The housing of a remote camera head turns on a vertical spindle and carries the tilt shaft with its worm drive. Measure from the worm wheel's middle on the tilt axis: x forward, y up, z toward the camera. Two 15 × 32 × 9 mm bearings start at z 20 and 40. The spindle's flange meets the underside at y −42, z −6, with a 24 mm pilot, a dowel and four M5 screws on 44 mm; leads rise through it. The worm unit seats at z 14 on screws at (−37.5, 30) and (19, 57.5), fills x −44 to 44 and reaches y 63. Its M8 adjusting screw enters from the rear at y 51.5, z 7. Beyond x 34 its pulley reaches z 21. A slotted sensor for the flag on the shaft seats at z 22.5 on two M3 screws at (34, ±9.5). A retainer holds the bearings in from the camera's side with four M3 screws on 41 mm, and a cover goes on the other side with four M3 screws at x ±51, y −35 and 63. A foot on the shaft must be stopped at ±46°, pressing with up to 460 N about 22 mm behind the axis. 250 N hangs at z 116. Three camera sockets face rearward. 150 a year, indoors.

Bearings, worm seat and spindle face must stand true to each other, and 150 a year do not pay for a casting die. So it is milled from one block of 6061, 116 × 112 × 66 mm plus a boss.

The side away from the camera is left open, and the whole drive goes in from there. The room steps down in terraces: to the adjusting screw's corner, to the stop, to the worm unit's seat at z 14, then to the wheel's side of the bearing boss. Walls are 3 mm. The floor is 8 mm, because the spindle's four M5 threads carry the 250 N that hangs off to one side.

A 52 mm boss stands 20 mm out toward the camera, so both bearings share one bore and the outer one sits nearer the load. Pockets round the boss save weight and leave ribs. A 6 mm rib behind the axis is the tilt stop, with one face for each direction. The sockets screw straight into threads in the rear wall.

CAD program (CadQuery, mm):

```python
"""Head housing. x forward, y up, z along the tilt axis toward the camera, from the wheel's middle."""

import cadquery as cq

CLEAR = {3: 3.4, 4: 4.5, 5: 5.5, 6: 6.6, 8: 9}  # ISO 273 medium
LEAD_IN = 0.5
SMALL_THREAD = 8
DOWEL_FIT = 0.02
DOWEL_D = 4
MODULE = 1
TEETH = 60
TILT_BEARING = (15, 32, 9)
CARRIER_TAIL = -30
MOUNT = 14  # from the wheel's middle to the carrier's seat
PIVOT_AT = (-37.5, MODULE * TEETH / 2)
KEEPER_AT = (19, 57.5)
MESH_AT = (51.5, 7)
MESH_SCREW = (8, 10)
BLOCK_X = (-43, CARRIER_TAIL - 1)
BLOCK_Z = 1
SENSOR_SEAT = 22.5
SENSOR_HOLE_R = 11
SENSOR_HOLES = 19
TILT_SENSOR_R = 23
RIB_W, RIB_TIP, RIB_Z = 6, -15, 6.5  # the tilt stop, a rib of the housing with a buffer on each side
PULLEY_X = 28
SPIGOT = 1
RING_WALL = 2
PAN_FLANGE_PCD = 44
PILOT_D = 24
HEAD_L, HEAD_Z, HEAD_CORNER = 116, (-42, 70), 14
HEAD_Y, HEAD_EDGE = (-30, 36), 1.5
HEAD_WALL, HEAD_FLOOR, ROOM_CORNER = 3, 8, 22
COVER_SCREW_IN = 7
TILT_WHEEL_Y, TILT_SEAT, TILT_SPACER = 6, 20, 11
ROOM_X, ROOM_FLOOR = HEAD_L / 2 - HEAD_WALL, HEAD_Z[0] + HEAD_FLOOR
PAD_EDGE, PIVOT_PAD, INNER_BOSS_R, LOBE_CORNER = 45, (-29, 21), TILT_SENSOR_R - 1.5, 8.5
BOSS_D, BOSS_PCD = 52, 41
BOSS_TOP = TILT_SEAT + 2 * TILT_BEARING[2] + TILT_SPACER + SPIGOT
RIM, BACK = HEAD_Y[0] - TILT_WHEEL_Y, HEAD_Y[1] - TILT_WHEEL_Y
SOCKETS = {"lens": (-20, -8), "power": (-6, -8), "video": (11, -21)}
BNC_THREAD, JACK_THREAD, LENS_THREAD = (9.525, 0.794), (8, 1), (6, 0.5)  # 3/8-32 UNEF, M8 x 1, M6 x 0.5
SOCKET_THREADS, SOCKET_DEPTH = {"video": BNC_THREAD, "power": JACK_THREAD, "lens": LENS_THREAD}, 12

TILT_SENSOR_SCREWS = [(TILT_SENSOR_R + SENSOR_HOLE_R, side * SENSOR_HOLES / 2) for side in (-1, 1)]


def span(x, y, z, radius):
    """A block between two x, two y and two z, its upright edges rounded."""
    return (
        cq.Workplane("XY", origin=(sum(x) / 2, sum(y) / 2, z[0]))
        .rect(x[1] - x[0], y[1] - y[0])
        .extrude(z[1] - z[0])
        .edges("|Z")
        .fillet(radius)
    )


def about(size, middle=0):
    return middle - size / 2, middle + size / 2


def level(z):
    return cq.Workplane("XY", origin=(0, 0, z))


def under():
    """The housing's underside, from the pan axis."""
    return cq.Workplane("XZ", origin=(0, HEAD_Z[0], -TILT_WHEEL_Y))


def rear(y, z):
    return cq.Workplane("YZ", origin=(-HEAD_L / 2, y, z))


def bearing_bore(diameter, start, seat, mouth):
    """Shoulder bore, seat and lead-in."""
    r = diameter / 2
    return (
        cq.Workplane("XZ")
        .polyline([
            (0, start), (r - RING_WALL, start), (r - RING_WALL, seat), (r, seat),
            (r, mouth - 0.3), (r + 0.3, mouth), (0, mouth),
        ])
        .close()
        .revolve(360, (0, 0, 0), (0, 1, 0))
    )


def sensor_room():
    """Seat of the tilt sensor, and room for the pulley above it."""
    z = (MOUNT, SENSOR_SEAT)
    return span((INNER_BOSS_R, ROOM_X - 2), about(34), z, 8.5).union(
        span((PULLEY_X + 1, ROOM_X - 2), (-8.5, PAD_EDGE + 14), z, 11)
    )


def lightening():
    """It leaves ribs round the bearing boss."""
    z = (MOUNT, BACK - HEAD_WALL)
    room = span((PIVOT_PAD[0], ROOM_X - 10), (INNER_BOSS_R, PAD_EDGE - 2), z, 10)
    for y in ((ROOM_FLOOR + 12, -RIB_W / 2), (RIB_W / 2, PIVOT_PAD[1])):
        room = room.union(span((2 - ROOM_X, -INNER_BOSS_R), y, z, LOBE_CORNER))
    return room


def terrace(z, roof, corner, rib=True):
    """The room between two z and under a roof, less what stands behind and above a corner, and less the stop rib."""
    floor = RIB_W / 2 if rib else ROOM_FLOOR
    return (
        span((corner[0], ROOM_X), (floor, roof), z, LOBE_CORNER)
        .union(span((-ROOM_X, ROOM_X), (floor, corner[1]), z, LOBE_CORNER))
        .union(span((-ROOM_X, ROOM_X), (ROOM_FLOOR, -RIB_W / 2), z, LOBE_CORNER))
        .union(span((RIB_TIP, ROOM_X), (ROOM_FLOOR, roof), z, LOBE_CORNER))
        .intersect(span((-ROOM_X, ROOM_X), (ROOM_FLOOR, roof), z, ROOM_CORNER))
    )


def head_rooms():
    """The housing's room, step by step: to the mesh screw's corner, to the stop rib, to the carrier's seat and to the flag's floor."""
    roof, abutment = HEAD_Z[1] - HEAD_WALL, (BLOCK_X[1], PAD_EDGE)
    return [
        span((-ROOM_X, ROOM_X), (ROOM_FLOOR, roof), (RIM, BLOCK_Z), ROOM_CORNER),
        terrace((BLOCK_Z, RIB_Z), roof, abutment, rib=False),
        terrace((RIB_Z, MOUNT), roof, abutment),
        terrace((MOUNT, TILT_SEAT - RING_WALL), PAD_EDGE, PIVOT_PAD),
    ]


housing = (
    span(about(HEAD_L), HEAD_Z, (RIM, BACK), HEAD_CORNER)
    .edges(">Z")
    .chamfer(HEAD_EDGE)
    .union(level(BACK).circle(BOSS_D / 2).extrude(BOSS_TOP - BACK))
)
for room in head_rooms():
    housing = housing.cut(room)

housing = (
    housing.cut(sensor_room())
    .cut(lightening())
    .cut(bearing_bore(TILT_BEARING[1], MOUNT, TILT_SEAT, BOSS_TOP))  # H7 for 7002
    .cut(level(BOSS_TOP).polarArray(BOSS_PCD / 2, 45, 360, 4).circle(3 / 2).extrude(-SMALL_THREAD))  # M3
    .cut(level(MOUNT).pushPoints([PIVOT_AT]).circle(6 / 2).extrude(BACK - MOUNT))  # M6
    .cut(level(MOUNT).pushPoints([KEEPER_AT]).circle(4 / 2).extrude(BACK - MOUNT))  # M4
    .cut(level(SENSOR_SEAT).pushPoints(TILT_SENSOR_SCREWS).circle(3 / 2).extrude(BACK - SENSOR_SEAT))  # M3
    .cut(
        cq.Workplane("XY", origin=(0, sum(HEAD_Z) / 2, RIM))
        .rarray(HEAD_L - 2 * COVER_SCREW_IN, HEAD_Z[1] - HEAD_Z[0] - 2 * COVER_SCREW_IN, 2, 2)
        .circle(3 / 2)
        .extrude(SMALL_THREAD)
    )  # M3
    .cut(under().circle(PILOT_D / 2).extrude(-HEAD_FLOOR))  # H7 pilot and cable way
    .faces("<Y")
    .edges("%CIRCLE")
    .chamfer(LEAD_IN)
    .cut(under().polarArray(PAN_FLANGE_PCD / 2, 45, 360, 4).circle(5 / 2).extrude(-HEAD_FLOOR))  # M5
    .cut(under().center(0, -PAN_FLANGE_PCD / 2).circle((DOWEL_D + DOWEL_FIT) / 2).extrude(-HEAD_FLOOR))
)
for name, (y, z) in SOCKETS.items():
    housing = housing.cut(rear(z, y - TILT_WHEEL_Y).circle(SOCKET_THREADS[name][0] / 2).extrude(SOCKET_DEPTH))

housing = housing.cut(
    rear(*MESH_AT).circle(MESH_SCREW[0] / 2).extrude(HEAD_L / 2 + BLOCK_X[1])  # M8
).cut(
    rear(*MESH_AT).circle(CLEAR[MESH_SCREW[0]] / 2).extrude(HEAD_L / 2 + BLOCK_X[0])
)

result = housing
```
